- This member ties the two side sills of a tracked carrier together near the front, so that the tracks' weight cannot twist them.
- Datum: X forward, Y left from the centre plane, Z above ground, mm.
- The sills' inner faces lie at Y ±457. They are 40 high, with their tops at Z 132.
- The side walls stand on the sills from Z 132 up, with their inner faces at Y ±456. The tank tray is welded to the left one too.
- A sheet tray for the tank rests on the member at Z 132 and is welded there. It reaches forward to X 290.
- A rubber flap, which stops what the cutter throws, hangs on the rear face by eight M5 screws at Z 112 and Y ±62, ±186, ±310 and ±434.
- The member has the room from X 253 to X 320, where the sills end.
- Each track brings in 175 N m about the X axis, and twice that when one track carries the whole machine.
- Wet grass and stones; one per machine, 300 a year.

The load is a bending moment brought in at the ends, so a closed section welded square to the sills suits it. I choose 40 x 40 x 3 tube in S235. It matches the sills' height, which leaves the top flush for the tank tray. Each end is welded to its sill down both sides and underneath. The side walls cover the seam on top, so there the tube is welded to the wall's foot, and on the left to the tray, which is itself welded to the wall. The worst 350 N m puts 350 / 0.037 = 9.5 kN into that top joint, or 102 MPa in a bead with a 3 mm throat along the 31 mm flat between the tube's rounded corners.

Its section modulus is about 4800 mm³. The worst 350 N m gives 73 MPa, well under the yield of 235 MPa.

The tube is sawn square to 914 mm, the distance between the sills. Eight M5 holes are tapped through the rear wall only. At 3 mm they have nearly four turns. Each holds about 5 kN before its thread yields, enough for a rubber flap that swings back when a stone strikes it. No nuts are needed inside the tube, where they could not be reached after welding.

The part in CadQuery (millimetres):

```python
"""Cross tube. Its rear wall is tapped for the front flap.

Drawn along X about its own middle, which lies at X 276, Y 0, Z 112 in the machine. Here +X points to the machine's left, +Y to its rear, and Z up.
"""

import cadquery as cq


def row(count, pitch, middle=0):
    return [middle + (k - (count - 1) / 2) * pitch for k in range(count)]


PLATE = 4
SILL = (50, 40, 2)
CROSS_TUBE = (40, 40, 3)
FLAP_SCREWS = row(8, 124)
TRACK_Y = 560
AXLE_L = 98
CHEEK_Y = TRACK_Y - AXLE_L / 2 - PLATE  # the sill's outer face, from the centre plane


def box_tube(wide, high, wall, length):
    """Sawn tube along X, about its middle."""
    bore = (
        cq.Workplane("XY")
        .box(length, wide - 2 * wall, high - 2 * wall)
        .edges("|X")
        .fillet(0.5 * wall)
    )
    return (
        cq.Workplane("XY")
        .box(length, wide, high)
        .edges("|X")
        .fillet(1.5 * wall)
        .cut(bore)
    )


CROSS_TUBE_L = 2 * (CHEEK_Y - SILL[0])

flap_holes = (
    cq.Workplane("XZ")
    .pushPoints([(x, 0) for x in FLAP_SCREWS])
    .circle(5 / 2)
    .extrude(-CROSS_TUBE[0])
)

result = box_tube(*CROSS_TUBE, CROSS_TUBE_L).cut(flap_holes)
```
